The last joint but one of a palletizing robot tilts about z, positive to the right, and carries the tool's reducer below. Datum: wrist centre, x forward, y up.

- Pitch reducer, left: face z -110, spigot 190, 46 deep, twelve M8 on 206 from 15°.
- Fixed wrist nose between the sides: 104 across, ending at z 58.
- Fixed with it: a disc 172 across, z -62 to -41, and a neck to the back, up to 116 across, with screw heads from x -175. From square to the neck, the housing tilts the tool 110° forward and 22° back.
- Upper shaft's sleeve at y 0: 60 across, shoulder 68 from z 65 to 87.
- Lower shaft at y -93: 52 bearings, z 43 to 87.
- Spur gears on them, 106 and 88 across, z 99 to 121; retainer, M5 at (±20, -46.5), z 87.
- Cover: z 128, M6 at (±51, -132), (±57, -52), (±38, 58).
- Tool reducer: face y -146, spigot 130, 19 deep, twelve M6 on 146 from 15°; mitre gears above it.
- M10 x 1 grease ports for both gear rooms; zero marks.
- Carries 140 kg; pitch peak 1,950 N m. 400 a year.

Two shafts, two reducers and the gears between them take their places from this one piece, so their seats are machined in a single casting. Ductile iron keeps them stiff.

It is a bracket round the fixed nose. On the left a ring 246 across seats the pitch reducer; on the right a wall from z 61 to 87 carries both shafts, and a round foot joins the two above the tool reducer. The inner wall at 61 clears the nose by 3.

The gear room follows the two gears, with 1.5 to 5 of space round their outer rims and up to 21 beside the mesh, which keeps most of the grease near the teeth. Its floor at z 87 is also the outer edge of both bearing seats, so one retainer covers them.

Sand casting parts it at x 0. The lower gear room has grease ports on both sides, an inlet and an outlet. The spur room has one here.

The model, in CadQuery:

```python
"""Tilt housing."""

import math
import cadquery as cq

DRAFT = 1.5
SLOPE = math.tan(math.radians(DRAFT))
STOCK = 4  # on cast faces that are machined
LEAD_IN = 0.8  # chamfer of seats, spigots and shaft ends
SPIGOT_PLAY = 0.12
PITCH = {5: 0.8, 6: 1, 8: 1.25}
PZ, NZ = cq.Plane.named("XY"), cq.Plane((0, 0, 0), (1, 0, 0), (0, 0, -1))  # u, v = x, y and x, -y
PY, NY = cq.Plane((0, 0, 0), (1, 0, 0), (0, 1, 0)), cq.Plane.named("XZ")  # u, v = x, -z and x, z
PX, NX = cq.Plane.named("YZ"), cq.Plane((0, 0, 0), (0, 1, 0), (-1, 0, 0))  # u, v = y, z and y, -z
MIDDLE = [(0, 0)]
PORT_D, PORT_PITCH = 10, 1  # grease ports, for DIN 71412 nipples and DIN 908 plugs


def polar(radius, angle):
    return radius * math.cos(math.radians(angle)), radius * math.sin(math.radians(angle))


def ring_of(d, count, start=0):
    return [polar(d / 2, start + k * 360 / count) for k in range(count)]


def outline(corners, plane, z=0):
    """A closed wire of lines and arcs through corners (x, y, radius)."""
    spots = [cq.Vector(c[0], c[1], 0) for c in corners]
    path = cq.Workplane(plane).workplane(offset=z)
    for k, spot in enumerate(spots):
        into = (spot - spots[k - 1]).normalized()
        out = (spots[(k + 1) % len(spots)] - spot).normalized()
        radius = corners[k][2] if len(corners[k]) > 2 else 0
        turn = into.getAngle(out)
        run = radius * math.tan(turn / 2)
        start, end = spot - into * run, spot + out * run
        path = path.lineTo(start.x, start.y) if k else path.moveTo(start.x, start.y)
        if radius:
            crown = spot + (out - into).normalized() * (radius * (1 / math.cos(turn / 2) - 1))
            path = path.threePointArc((crown.x, crown.y), (end.x, end.y))
    return path.close()


def prism(corners, z0, z1):
    return outline(corners, PZ, z0).extrude(z1 - z0)


def turned(profile, side=PZ, at=(0, 0)):
    """A solid of revolution about the normal of side through corners (radius, z, rounding)."""
    plane = cq.Plane(side.toWorldCoords(at), side.xDir, -side.yDir)
    return outline(profile, plane).revolve(360, (0, 0), (0, 1))


def slab(y0, y1, z0, z1, half, radius=0):
    """A cast plate across x: the outline lies at the parting, x = 0, and both halves have draft."""
    sections = []
    for x in (-half, 0, half):
        s = abs(x) * SLOPE
        r = radius - s if radius else 0
        corners = [(y0 + s, z0 + s, r), (y1 - s, z0 + s, r), (y1 - s, z1 - s, r), (y0 + s, z1 - s, r)]
        sections.append(outline(corners, PX, x).val())
    return cq.Workplane(obj=cq.Solid.makeLoft(sections, True))


def puck(d, half, edge, side, at):
    """A round cast boss, d across at the parting."""
    r = d / 2 - half * SLOPE
    return turned([(0, -half), (r, -half, edge), (d / 2, 0), (r, half, edge), (0, half)], side, at)


def cross_disc(d, z0, z1, edge):
    """A disc that stands across the parting, with draft on its ends."""
    disc = turned([(0, z0 - 0.2), (d / 2, z0 - 0.2, edge), (d / 2, z1 + 0.2, edge), (0, z1 + 0.2)])
    return disc.intersect(slab(-400, 400, z0, z1, 200))


def facing(side, at, d, top, floor):
    return cq.Workplane(side).workplane(offset=floor).center(*at).circle(d / 2).extrude(top - floor)


def bores(side, points, profile):
    """The same turned tool at each of the points."""
    tool = turned(profile).val()
    return cq.Workplane(side).pushPoints(points).eachpoint(lambda loc: tool.moved(loc), True)


def seat(side, points, d, top, floor, lead_in=False):
    r = d / 2
    mouth = [(r, top - LEAD_IN), (r + LEAD_IN, top)] if lead_in else [(r, top)]
    return bores(side, points, [(0, floor), (r, floor), *mouth, (0, top)])


def drilled(side, points, d, top, depth):
    r, floor = d / 2, top - depth
    tip = floor - r * math.tan(math.radians(20))
    return bores(side, points, [(0, tip), (r, floor), (r, top), (0, top)])


def tapped(side, points, d, top, depth, pitch=None):
    pitch = pitch or PITCH[d]
    r = round(d - pitch + 0.001, 1) / 2
    floor = top - depth
    end = floor - 3 * pitch  # the drilled hole goes on under the thread
    tip = end - r * math.tan(math.radians(20))
    return bores(side, points, [(0, tip), (r, end), (r, floor), (d / 2, floor), (d / 2, top), (0, top)])


def port(side, points, top, depth):
    return tapped(side, points, PORT_D, top, depth, PORT_PITCH)


def zero_mark(side, at, top):
    """A drilled dot. An axis stands at zero when the dots on its two links are in line."""
    return drilled(side, [at], 3, top + 1, 2.5)


PITCH_RV_BODY, PITCH_RV_FLANGE_Z, PITCH_RV_BOLTS = 190, 52, ring_of(206, 12, 15)
FLANGE_RV_BODY, FLANGE_RV_BOLTS = 130, ring_of(146, 12, 15)
SPUR_MODULE = 2
NOSE_Z = 58
PITCH_SEAT_Z = -58
INNER_BEARING_Z = 43
QUILL_D = 60
QUILL_SEAT = 68
QUILL_Z = 65
UPPER_TEETH, LOWER_TEETH = 51, 42
LOWER_Y = -SPUR_MODULE * (UPPER_TEETH + LOWER_TEETH) / 2
CROSS_SHAFTS = [(0, 0), (0, LOWER_Y)]
TILT_FOOT, TILT_IN, GEAR_FLOOR, COVER_Z, RING_D = -146, 62, 87, 128, 246
RING_Z = PITCH_SEAT_Z - PITCH_RV_FLANGE_Z
COVER_BOLTS = [(side * x, y) for x, y in ((51, -132), (57, -52), (38, 58)) for side in (-1, 1)]
RETAINER_BOLTS = [(-20, LOWER_Y / 2), (20, LOWER_Y / 2)]
FOOT_PORT, FOOT_PORT_X, SPUR_PORT, SPUR_PORT_X = (-118, 0), 93, (LOWER_Y, 108), 62  # grease for the flange reducer and the spur pair
GEAR_ROOM, GEAR_CORE = [
    [(s - 58, 56 - s, 54 - s), (s - 46, LOWER_Y - 46 + s, 46 - s), (46 - s, LOWER_Y - 46 + s, 46 - s), (58 - s, 56 - s, 54 - s)]
    for s in (0, STOCK)
]

TILT_CUTS = [
    # cover face, gear room and cross shafts
    facing(PZ, (0, -35), 290, COVER_Z + 8, COVER_Z),
    prism(GEAR_ROOM, GEAR_FLOOR, COVER_Z),
    seat(PZ, CROSS_SHAFTS[:1], QUILL_SEAT, GEAR_FLOOR, QUILL_Z, lead_in=True),
    seat(PZ, CROSS_SHAFTS[:1], QUILL_D + 2, QUILL_Z, NOSE_Z),
    seat(PZ, CROSS_SHAFTS[1:], 52, GEAR_FLOOR, INNER_BEARING_Z, lead_in=True),
    seat(PZ, CROSS_SHAFTS[1:], 48, INNER_BEARING_Z, 26),
    tapped(PZ, COVER_BOLTS, 6, COVER_Z, 13),
    tapped(PZ, RETAINER_BOLTS, 5, GEAR_FLOOR, 11),
    # ring face and pitch reducer
    facing(NZ, (0, 18), RING_D + 50, -RING_Z + 9, -RING_Z),
    seat(NZ, MIDDLE, PITCH_RV_BODY + SPIGOT_PLAY, -RING_Z, 64, lead_in=True),
    tapped(NZ, PITCH_RV_BOLTS, 8, -RING_Z, 18),
    # foot and flange reducer
    facing(NY, (0, 10), 290, -TILT_FOOT + 9, -TILT_FOOT),
    seat(NY, MIDDLE, FLANGE_RV_BODY + SPIGOT_PLAY, -TILT_FOOT, 127, lead_in=True),
    tapped(NY, FLANGE_RV_BOLTS, 6, -TILT_FOOT, 13),
]
# grease ports and their ways
for side in (PX, NX):
    TILT_CUTS += [
        seat(side, [FOOT_PORT], 20, FOOT_PORT_X + 4, FOOT_PORT_X),
        port(side, [FOOT_PORT], FOOT_PORT_X, 10),
        drilled(side, [FOOT_PORT], 7, FOOT_PORT_X, 67),
    ]
TILT_CUTS += [
    # spur port
    seat(PX, [SPUR_PORT], 20, SPUR_PORT_X + 4, SPUR_PORT_X),
    port(PX, [SPUR_PORT], SPUR_PORT_X, 16),
    zero_mark(PX, (TILT_FOOT + 7, 0), FOOT_PORT_X),
    zero_mark(PY, (0, -TILT_IN - 7), 77.5),
]


def tilt_housing_skin():
    gear_case = prism(
        [(-64, TILT_FOOT - 3, 4), (0, TILT_FOOT - 6), (64, TILT_FOOT - 3, 4), (64, 50, 24), (38, 76, 24), (0, 77.5), (-38, 76, 24), (-64, 50, 24)],
        50, 150,
    ).intersect(slab(-200, 100, TILT_IN - 1, COVER_Z + 5, 70))
    foot = turned([(0, 62), (93, 112, 10), (93, -TILT_FOOT + 6, 4), (0, -TILT_FOOT + 6)], NY).intersect(
        slab(TILT_FOOT - 5.5, -94, -400, 400, 200)
    )
    web = slab(TILT_FOOT - 5, -99, RING_Z - 5, -58, 58, 6).faces("<X or >X").edges().fillet(3)
    return (
        gear_case
        .union(foot)
        .union(web)
        .union(turned([(0, -40), (32, -30, 16), (32, 80), (0, 80)], PZ, (0, LOWER_Y)))
        .union(cross_disc(RING_D, RING_Z - 6, -70, 8))
        .union(puck(30, FOOT_PORT_X + 2, 2, PX, FOOT_PORT))
    )


def tilt_housing_room():
    return (
        turned([(0, -27), (25, -27, 12), (25, 30), (20, 34), (20, 100), (0, 100)], PZ, (0, LOWER_Y))
        .union(prism(GEAR_CORE, GEAR_FLOOR + STOCK, 190).intersect(slab(-400, 400, 0, 170, 200)))
        .union(turned([(0, 98), (29, 98), (29, 131), (61, 131), (61, 186), (0, 222)], NY))
        .union(cross_disc(182, -160, -48, 2))
    )


housing = tilt_housing_skin().cut(tilt_housing_room())
for tool in TILT_CUTS:
    housing = housing.cut(tool, clean=False)

result = housing
```
